- This part carries the rear end of a wheelchair's armrest and leads the armrest's cable into it.
- Datum: the chair's middle plane; distances run outward along the part's axis.
- Backrest crossbar: tube with a 21.7 mm bore, ending at 168.
- Frame upright: tube 25 × 2 mm, meeting the axis from below at 200, its end notched to 21.5 mm.
- Armrest: axis at 276, with a 22 mm hole in its inner side; hollow for at least 30 mm past its axis. A thumb screw presses down at 276.
- Cable: 5 mm, coming up inside the upright and going on into the armrest.
- Load: 760 N down at 276.
- Rain; 100 a year.

Three neighbours ask for about the same diameter, and half-inch pipe has it. At 21.3 mm outside it slides into the crossbar's 21.7 mm bore, sits in the upright's 21.5 mm notch and enters the armrest's 22 mm hole. So a sawn length of S355 pipe needs no turning. But such pipe may come up to 0.5 mm over size, and the crossbar's bore may come under: pick stock that measures 21.4 mm at most, and open the crossbar's ends to 21.7 mm, 20 mm deep, where they are tighter or have a weld seam inside.

It runs from 148 to 288. That puts 20 mm inside the crossbar for the weld, and the outer end 12 mm past the armrest's axis, so the thumb screw lands on full pipe.

A 16 mm port is drilled through the lower wall at 200. It lies within the upright's 21 mm bore, so the cable comes up through the joint and leaves by the open end, out of the rain.

The wall is 2 mm. At the outer edge of the upright, 760 N × 63.5 mm = 48 N m on 536 mm³ gives 90 MPa, a quarter of the steel's yield. The port makes 200 the weaker place: there the pipe alone would carry 760 N × 76 mm = 58 N m on about 180 mm³, which gives 320 MPa, nine tenths of yield. That holds with little to spare, so the upright must be welded to the pipe all round the port, to share the load.

The part in build123d (millimetres):

```python
"""Arm stub. Z runs outward from the chair's middle plane, and -X points down the upright."""

from build123d import *

FRAME_X = 200
STUB_D, STUB_WALL, STUB_X, STUB_PORT = 21.3, 2, (148, 288), 16  # half-inch pipe, which fits the crossbar's bore
UP = (Align.CENTER, Align.CENTER, Align.MIN)


def aim(at, way):
    """A place whose Z points along way."""
    return Location(Plane(origin=at, z_dir=way))


def outline(points, radius=0):
    """A closed polygon with rounded corners."""
    if sum(a[0] * b[1] - a[1] * b[0] for a, b in zip(points, [*points[1:], points[0]])) < 0:
        points = points[::-1]
    with BuildSketch() as flat:
        Polygon(*points, align=None)
        if radius:
            fillet(flat.vertices(), radius)
    return flat.sketch


def turned(profile):
    """A piece of revolution about Z from (diameter, z) corners."""
    with BuildPart() as piece:
        with BuildSketch(Plane.XZ):
            add(outline([(d / 2, z) for d, z in profile]))
        revolve(axis=Axis.Z)
    return piece.part


def tube(d, wall, start, end):
    return turned([(d - 2 * wall, start), (d, start), (d, end), (d - 2 * wall, end)])


with BuildPart() as stub:
    add(tube(STUB_D, STUB_WALL, *STUB_X))
    with Locations(aim((0, 0, FRAME_X), (-1, 0, 0))):
        Cylinder(STUB_PORT / 2, STUB_D, align=UP, mode=Mode.SUBTRACT)  # the armrest's cable comes up here

result = stub.part
```
